A steam lance's holder swings on a pin behind a cabinet. Design the bracket that carries this pin.

Datum: the pin's axis on the upright face where the holder's 46 mm friction washer bears; x to the unit's right, z up, mm.
- The rear panel leans in 3.6°. Its outer face is 56 in front of the datum face at z 9.
- Four M6 nuts in the panel: x −92 and 54, 60 apart along the panel, centred on z 9.
- The pin is 16 across and welded in from the panel side.
- The holder swings 80°. On it, 45 from the pin, is an M8 cap screw with a 13 mm head, facing the bracket. It moves from 53° above to 27° below level, on the left. The bracket must stop it at both ends.
- 150 N square to the panel acts on the nozzle, 413 from the pin.
- Hosed down often. 120 a year.

The panel leans but the lance must swing upright, so the bracket is a hat with tapered legs: its feet follow the panel and its face stands vertical.

The push makes 150 × 0.413 = 62 N m at the pin. Taking the face as a beam between legs 106 mm apart, the larger share beside the pin is 62 × 72/106 = 42 N m. The stop's slot, 34 mm from the left leg, leaves 32 mm of height for 62 × 34/106 = 20 N m, so 5 mm S235 sees about 150 MPa there; 3 mm would yield. Twist with the lance at a steep angle is to be tested.

The stop needs no extra part. The screw's head runs in a curved slot 13.7 mm wide at 45 mm radius, and the slot's ends limit the swing to 80°. To make room for the slot, the face reaches farther to the left of the pin than to the right. It is 106 mm wide, and between its bends it is flat from 62 mm left of the pin to 24 mm right. The friction washer reaches 23 mm, so all of it bears, and the slot keeps 10 mm from the left bend, twice the thickness. On a face 98 mm wide, 3 mm of the washer would overhang, and the slot would come within 6 mm of the bend, where folding would pull it out of shape. Each foot reaches 30 mm out from its leg, and ends 10 mm beyond the middle of its screws.

The bracket is laser-cut, folded and zinc-plated once the pin is welded in, so the weld is protected too.

The model, in CadQuery:

```python
"""Pivot bracket. A hat whose face stands upright on the leaning rear panel; the curved slot ends the lift.
Drawn in its place on the cabinet: the origin is on the floor under the middle of the cabinet's front, with x to the right, y to the rear and z up.
The brief's datum lies at (128, 678, 527)."""

from math import cos, radians, sin, sqrt
import cadquery as cq

BASE_D = 640
DECK_Z = 245
LEAN = 3.6
GAP = 0.2
CLEAR = {3: 3.4, 4: 4.5, 5: 5.5, 6: 6.6, 8: 9}
PIVOT_X = 128
PIVOT_Y = 695
PIVOT_Z = 527
LANCE_DIP = 53
LIFT = 80
HOLDER_W = 30
STOP_R = 45
STOP_SLOT = 13.7
DISC_T = 2
PIN_BORE = 16
PIVOT_MIDDLE, PIVOT_W, PIVOT_H, PIVOT_T, PIVOT_FOOT, PIVOT_HOLES = (109, 536), 106, 94, 5, 30, (146, 60)

c, s = cos(radians(LEAN)), sin(radians(LEAN))
x, z = PIVOT_MIDDLE
face_y = PIVOT_Y - HOLDER_W / 2 - DISC_T
bottom = z - PIVOT_H / 2
half = PIVOT_W / 2
radius = PIVOT_T  # inner radius of the bends


def rear_y(height, out=0):
    """Where a plane that far out from the rear panel lies at a height."""
    return BASE_D + (out - (height - DECK_Z) * s) / c


def polar(r, angle):
    return r * cos(radians(angle)), r * sin(radians(angle))


# Face and legs, with the legs overlong
depth = 70
outer = (
    cq.Workplane("XY", origin=(x, face_y - depth, bottom))
    .box(PIVOT_W, depth, PIVOT_H, centered=(True, False, False))
    .edges("|Z and >Y")
    .fillet(radius + PIVOT_T)
)
inner = (
    cq.Workplane("XY", origin=(x, face_y - depth, bottom))
    .box(PIVOT_W - 2 * PIVOT_T, depth - PIVOT_T, PIVOT_H, centered=(True, False, False))
    .edges("|Z and >Y")
    .fillet(radius)
)

# Across the lean: x to the right, y out of the rear panel, from the feet's outer surface at their lower end
lean = cq.Plane(origin=(x, rear_y(bottom, PIVOT_T), bottom), xDir=(1, 0, 0), normal=(0, -s, c))
below = cq.Workplane(lean).center(0, radius - 50).rect(300, 100).extrude(200, both=True)
bracket = outer.cut(inner).cut(below)

# Feet and their bends
bend_x = half + radius
k = sqrt(0.5)
foot = (
    cq.Workplane(lean)
    .moveTo(bend_x, -PIVOT_T)
    .lineTo(half + PIVOT_FOOT, -PIVOT_T)
    .lineTo(half + PIVOT_FOOT, 0)
    .lineTo(bend_x, 0)
    .close()
    .extrude(PIVOT_H / c)
)
bend = (
    cq.Workplane(lean)
    .moveTo(half, radius)
    .threePointArc((bend_x - radius * k, radius - radius * k), (bend_x, 0))
    .lineTo(bend_x, -PIVOT_T)
    .threePointArc(
        (bend_x - (radius + PIVOT_T) * k, radius - (radius + PIVOT_T) * k),
        (half - PIVOT_T, radius),
    )
    .close()
    .extrude((PIVOT_H - radius * s) / c)
)
foot = foot.union(bend)
bracket = bracket.union(foot).union(foot.mirror("YZ", (x, 0, 0)))

# Screw holes, square to the rear panel
screws = (
    cq.Workplane(cq.Plane(origin=(x, rear_y(z), z), xDir=(-1, 0, 0), normal=(0, c, s)))
    .rarray(*PIVOT_HOLES, 2, 2)
    .circle(CLEAR[6] / 2)
    .extrude(10, both=True)
)

# Pivot pin
pin = (
    cq.Workplane("XZ", origin=(PIVOT_X, face_y, PIVOT_Z))
    .circle((PIN_BORE + GAP) / 2)
    .extrude(8, both=True)
)

# Curved slot
swing = cq.Plane(
    origin=(PIVOT_X, face_y, PIVOT_Z),
    xDir=(cos(radians(LANCE_DIP)), 0, -sin(radians(LANCE_DIP))),
    normal=(0, -1, 0),
)
start, end = 180.4, 180.4 + LIFT - 0.8
middle = (start + end) / 2
r_out, r_in = STOP_R + STOP_SLOT / 2, STOP_R - STOP_SLOT / 2
slot = (
    cq.Workplane(swing)
    .moveTo(*polar(r_out, start))
    .threePointArc(polar(r_out, middle), polar(r_out, end))
    .tangentArcPoint(polar(r_in, end), relative=False)
    .threePointArc(polar(r_in, middle), polar(r_in, start))
    .tangentArcPoint(polar(r_out, start), relative=False)
    .close()
    .extrude(PIVOT_T)
)

result = bracket.cut(screws).cut(pin).cut(slot)
```
